Design the floor of the low-voltage room in a substation module. A station has two such rooms, mirror images of each other; we build 60 stations a year.

Measure x from the base's seam side and y inward from the outside of the door wall.

- Supports, all level: side rails at x = 0–80 and 2352–2432 mm, an end rail at y = 0–80, cross members at y = 405–485 and 1095–1175.
- Posts stand at x = 30–80 and 2352–2402, both at y = 30–80.
- The door sill reaches y = 36. The side wall's inner edge is at x = 2402, and a partition's face at y = 1123.
- Feeder cables come up through a rubber seal of 610 x 230 mm, which lies on the floor centred at x = 1282, y = 300.
- Switchboard uprights stand 310 mm or more either side of that centre.
- A fitter of 1000 N may stand anywhere.

The widest free span is 610 mm, between the two cross members. A fitter in the middle gives 1000 N x 610 mm / 4 = 153 N·m. If only a strip 300 mm wide carries him, 5 mm plate sees 122 MPa, which S235 bears without ribs or folds.

So it is one flat, laser-cut plate, welded to the members below. Being flat, it has no top or bottom: turned over, the same part fits the mirrored room.

The outline follows its neighbours. It passes the posts with 6 mm, the sill with 4 mm and the side wall with 2 mm, and ends at the partition. The front edge still lies 40 mm on the end rail.

The cable opening is 580 x 200 mm, which leaves a 15 mm ledge all round for the seal. Its rear edge is at y = 400, just clear of the cross member, so cables rise unhindered. Its corners have 80 mm radii.

CAD program (build123d, mm):

```python
"""LV floor. Here x = 0 is the middle of the seam between the modules, so each x is 8 more than in the brief."""

from math import radians, sin, tan
from build123d import *

SHEET = 2
SEAM = 8  # half the gap between the modules
WALL_X = 2440
ROOM = 1125  # depth of the HV and the LV room
FLOOR_T = 5
CABLE_HOLE, CABLE_HOLE_R, LV_CABLE_Y = (580, 200), 80, 300
PANEL_D = 30  # depth of a wall cassette
TUBE = 50
DOOR_X = 1290
FRAME_D = 36
ADD = Mode.ADD
CUT = Mode.SUBTRACT
RIGHT = (1, 0, 0)
BACK = (0, 1, 0)
UP = (0, 0, 1)
WAYS = {"x": RIGHT, "y": BACK, "z": UP}
FAR = 6000


def across(axis, at):
    """The sketch plane square to an axis. Its coordinates are y, z or x, z or x, y."""
    return {"x": Plane.YZ.offset(at), "y": Plane.XZ.offset(-at), "z": Plane.XY.offset(at)}[axis]


def outline(points, plane):
    """A closed sketch through points (u, v), or (u, v, radius) for a round corner."""
    corners = []
    for before, here, after in zip([points[-1], *points], points, [*points[1:], points[0]]):
        p = Vector(here[:2])
        if len(here) == 2 or not here[2]:
            corners.append([p])
            continue
        a, b = (Vector(before[:2]) - p).normalized(), (Vector(after[:2]) - p).normalized()
        half = radians(a.get_angle(b)) / 2
        corners.append([p + a * (here[2] / tan(half)), p + (a + b).normalized() * (here[2] / sin(half) - here[2]), p + b * (here[2] / tan(half))])
    with BuildSketch(plane) as sketch:
        with BuildLine():
            for corner, following in zip(corners, [*corners[1:], corners[0]]):
                if len(corner) == 3:
                    ThreePointArc(*corner)
                if (following[0] - corner[-1]).length > 1e-6:
                    Line(corner[-1], following[0])
        make_face()
    return sketch.sketch


def span(u0, u1, v0, v1, r=0):
    return [(u0, v0, r), (u1, v0, r), (u1, v1, r), (u0, v1, r)]


def rect(w, h, at=(0, 0), r=0):
    return span(at[0] - w / 2, at[0] + w / 2, at[1] - h / 2, at[1] + h / 2, r)


def prism(axis, points, start, end, mode=ADD):
    """Extrudes an outline along an axis."""
    extrude(outline(points, across(axis, min(start, end))), amount=abs(end - start), dir=WAYS[axis], mode=mode)


def window(axis, points):
    prism(axis, points, -FAR, FAR, CUT)


def rounds(axis, centres, d, start, end, mode=ADD):
    with BuildSketch(across(axis, min(start, end))) as sketch:
        with Locations(*centres):
            Circle(d / 2)
    extrude(sketch.sketch, amount=abs(end - start), dir=WAYS[axis], mode=mode)


def holes(axis, centres, d, start=-FAR, end=FAR):
    rounds(axis, centres, d, start, end, CUT)


def flat(points, t, cutouts=(), drilled=()):
    """A plate on z = 0 with cut-outs, and holes given as (centres, diameter)."""
    with BuildPart() as part:
        prism("z", points, 0, t)
        for cutout in cutouts:
            window("z", cutout)
        for centres, d in drilled:
            holes("z", centres, d)
    return part.part


opening = rect(*CABLE_HOLE, (DOOR_X, LV_CABLE_Y), CABLE_HOLE_R)

front, post, edge = FRAME_D + 4, PANEL_D + TUBE + 6, WALL_X - PANEL_D - 2

result = flat([(SEAM, post), (SEAM + post, post), (SEAM + post, front), (WALL_X - post, front), (WALL_X - post, post), (edge, post), (edge, ROOM - SHEET), (SEAM, ROOM - SHEET)], FLOOR_T, [opening])
```
